One conductor collects the neutrals of a two-section switchboard. All x are from the board's left side, in mm.

- It stands on four insulators with M8 threads, at x = 520, 950, 1,540 and 1,970, all in one line and level.
- Current: up to 625 A.
- Each section needs seven places for cable lugs up to 240 mm² with M10 bolts, within x = 640 to 940 and 1,660 to 1,960. Each circuit has a bolt of its own.
- Each section's control wiring needs an M5 thread beside the lugs.
- An earthed bar crosses 28 above the insulators' tops; keep 10 of air to it.
- Indoor, up to 40 °C in the room. Joints must stay good without cleaning.
- 200 a year.

A straight flat bar does everything here. ETP copper of 40 × 10 mm carries 625 A at 1.6 A/mm². Through an 11 mm lug hole 290 mm² remain, which gives 2.2 A/mm².

The bar is 1,490 mm long and ends 20 mm past the outer insulators. Being one piece, it has no joint between the sections. Lying flat, it leaves 18 mm to the earthed bar above.

The lug holes are 43 mm apart, so seven fit in 258 mm and each lug lies flat beside its neighbour. Four 9 mm holes take the insulators' M8 bolts. An M5 thread in each section, 28 mm before the first lug, takes the control wire.

Stock bar is sawn to length and drilled, with no bends and no tooling. It is then tinned all over, 8 µm, so that the laps do not oxidise.

The part in build123d (millimetres):

```python
"""Neutral bar."""

from build123d import *

Z = Vector(0, 0, 1)
WIDTH = 1000
SECTION_GAP = 20
BREAKER_X, FEEDER_X = SECTIONS = (0, WIDTH + SECTION_GAP)
RAIL_HOLE = 9
CLEAR_M10 = 11
BAR_T = 10
EARTH_W = 40
NEUTRAL_XS = (520, 950)
NEUTRAL_END = 20
LUG_FIRST, LUG_PITCH = 658, 43  # each outgoing circuit has a hole of its own for a 240 mm2 lug
DRAWER_HEIGHTS = (160, 240, 240, 240, 240, 320, 320)
TAP = 5
LOW_TAP_X = 630


def block(x0, y0, z0, x1, y1, z1, mode=Mode.ADD):
    """A box between two corners."""
    with Locations(((x0 + x1) / 2, (y0 + y1) / 2, (z0 + z1) / 2)):
        Box(abs(x1 - x0), abs(y1 - y0), abs(z1 - z0), mode=mode)


def drill(diameter, points, plane=Plane.XY, depth=30):
    """Holes that reach depth to both sides of a plane."""
    with Locations(plane), Locations(*points):
        Cylinder(diameter / 2, 2 * depth, mode=Mode.SUBTRACT)


def flange(start, end, height, t, outer):
    """A square bend of that outer radius with its leg, on the edge from start to end of a flat that lies to its left."""
    run = Vector(end) - Vector(start)
    with BuildSketch(Plane(start, run.cross(Z), run)) as section:
        with Locations((0, outer)):
            Circle(outer)
            Circle(outer - t, mode=Mode.SUBTRACT)
        Rectangle(outer, outer, align=Align.MIN, mode=Mode.INTERSECT)
        with Locations((outer - t, outer)):
            Rectangle(t, height - outer, align=Align.MIN)
    extrude(section.sketch, run.length)


def pan(x0, y0, x1, y1, t, left=0, right=0, low=0, high=0, radius=None):
    """A sheet of these outside sizes, with a flange of the given height on each named edge; the inside radius is t unless given."""
    outer = (radius or t) + t
    x0, y0, x1, y1 = x0 + outer * bool(left), y0 + outer * bool(low), x1 - outer * bool(right), y1 - outer * bool(high)
    block(x0, y0, -t, x1, y1, 0)
    corners = [(x0, y0), (x1, y0), (x1, y1), (x0, y1), (x0, y0)]
    for start, end, height in zip(corners, corners[1:], (low, right, high, left)):
        if height:
            flange(start, end, height, t, outer)


LUG_XS = [x0 + LUG_FIRST + k * LUG_PITCH for x0 in SECTIONS for k in range(len(DRAWER_HEIGHTS))]

with BuildPart() as part:
    pan(NEUTRAL_XS[0] - NEUTRAL_END, -EARTH_W / 2, FEEDER_X + NEUTRAL_XS[1] + NEUTRAL_END, EARTH_W / 2, BAR_T)
    drill(RAIL_HOLE, [(x0 + x, 0) for x0 in SECTIONS for x in NEUTRAL_XS])
    drill(CLEAR_M10, [(x, 0) for x in LUG_XS])
    drill(TAP, [(x0 + LOW_TAP_X, 0) for x0 in SECTIONS])

result = part.part
```
